Half a turn of this piece raises one corner of a pallet shuttle's load. Datum: its axis, at the outer face of its gear case's outer bearing.
- Inward from the datum: a bearing 25 × 15, a gear 46 long with a 25 bore and an 8 × 7 × 25 key, and another such bearing, 76 in all, held without end play.
- Outward: a pull rod with a bush of 15 bore and 15 width, its middle plane at 25.5, at 18 mm radius and 2.25° from the key. The rod must stay on, and come off from outside.
- A proximity switch at 39.5, with 4 mm range, reads the rod's position.
- Rod pull 5.0 kN; torque 92 N m.
- Another crank turns 80 mm away.
- 1,200 a year, greased, −25 °C.

A pressed-in pin could work loose under 5 kN that reverses round the disc at every lift, so I make pin and shaft in one piece. It is turned from 42CrMo4 in two chuckings with a boss on the disc; the pin is milled out of the boss, then pin and journal are ground.

The pin is 15 mm, and the rod's middle is 8 mm from the disc, so it bends at 122 MPa. At the middle of the outer bearing the same pull acts 33 mm out and gives 108 MPa in 25 mm.

The disc is 64 mm across and 12 thick, and leaves 16 mm to its neighbour. A 32 mm collar behind it seats the outer bearing, and an M25 × 1.5 thread at the far end clamps the whole stack. A circlip groove keeps the rod on. The pin runs on to 37.5, which puts its end 2 mm from the switch.

The model, in build123d:

```python
"""Crank. In one piece with its pin. A circlip keeps the rod on, and the lift switches read the pin's end."""

from math import cos, radians, sin
from build123d import *

B6205 = (25, 52, 15, 33.6)
JOURNAL_D, SEAT_D, BEARING_W = B6205[:3]
SHOULDER_D = 32
LEAD = 0.5
RUN = 0.06
K6 = 0.01
PIN_CLIP, PIN_CLIP_GROOVE = (14.3, 20, 1), 1.1  # DIN 471, 15
NUT_THREAD = 10
RELIEF = (22.6, 3)
KEY8 = (8, 7, 4, 3.3)
GEAR_KEY = 25
CRANK_TEETH = 40
CASE_X = 323
CASE_ROOM = 23
CRANK_R = 18
CRANK_PHASE = 90 / CRANK_TEETH
LEVER_X = 386.5
PIN_D = 15
CRANK_PIN_L = 20
ROD_T = 15
ROD_PLAY = 0.5
CRANK_X, CRANK_DISC = CASE_X + CASE_ROOM + BEARING_W, (64, 12)
CRANK_FACE = LEVER_X - ROD_T / 2 - ROD_PLAY - CRANK_X


def polar(radius, angle, about=(0, 0)):
    return about[0] + radius * cos(radians(angle)), about[1] + radius * sin(radians(angle))


def outline(corners, plane=Plane.XY):
    """A closed profile. A corner is (u, v), or (u, v, size): a radius, or a chamfer if negative."""
    with BuildSketch(plane) as profile:
        Polygon(*[c[:2] for c in corners], align=None)
        for u, v, *size in corners:
            if size:
                corner = profile.vertices().sort_by_distance((u, v, 0))[0]
                fillet(corner, size[0]) if size[0] > 0 else chamfer(corner, -size[0])
    return profile.sketch


def half_section(*corners):
    """Half of a turned piece about Z. A corner is (diameter, z), or (diameter, z, chamfer)."""
    return outline([(d / 2, z, *[-c for c in size]) for d, z, *size in corners], Plane.XZ)


def keyseat(key, shaft_d, length, z):
    """A round-ended keyseat on the +X side of a shaft along Z."""
    with BuildSketch(Plane.YZ.offset(shaft_d / 2 - key[2])) as seat:
        with Locations((0, z)):
            SlotOverall(length, key[0], rotation=90)
    extrude(seat.sketch, key[1], mode=Mode.SUBTRACT)


def locknut_end(span):
    """From the shoulder at z = 0: the journal (k6), a relief and the locknut's thread."""
    journal = JOURNAL_D + K6
    return [(SHOULDER_D, 0), (journal, 0), (journal, RELIEF[1] - span, LEAD), (RELIEF[0], RELIEF[1] - span), (RELIEF[0], -span), (JOURNAL_D, -span), (JOURNAL_D, -span - NUT_THREAD, 1)]


CASE_SPAN, CRANK_THROW, PIN_GROOVE_Z = 2 * (CASE_ROOM + BEARING_W), polar(CRANK_R, CRANK_PHASE), ROD_T + 2 * ROD_PLAY

back, pin, groove = CRANK_FACE - CRANK_DISC[1], PIN_D - RUN, (PIN_GROOVE_Z, PIN_GROOVE_Z + PIN_CLIP_GROOVE)
with BuildPart() as throw:
    revolve(half_section((0, 0), (pin, 0), (pin, groove[0]), *[(PIN_CLIP[0], z) for z in groove], (pin, groove[1]), (pin, CRANK_PIN_L, LEAD), (0, CRANK_PIN_L)), Axis.Z)
with BuildPart() as crank:
    revolve(half_section((0, CRANK_FACE), (CRANK_DISC[0], CRANK_FACE), (CRANK_DISC[0], back, LEAD), (SHOULDER_D, back), *locknut_end(CASE_SPAN), (0, -CASE_SPAN - NUT_THREAD)), Axis.Z)
    keyseat(KEY8, JOURNAL_D, GEAR_KEY, -CASE_SPAN / 2)
    with Locations((*CRANK_THROW, CRANK_FACE)):
        add(throw.part)

result = crank.part
```
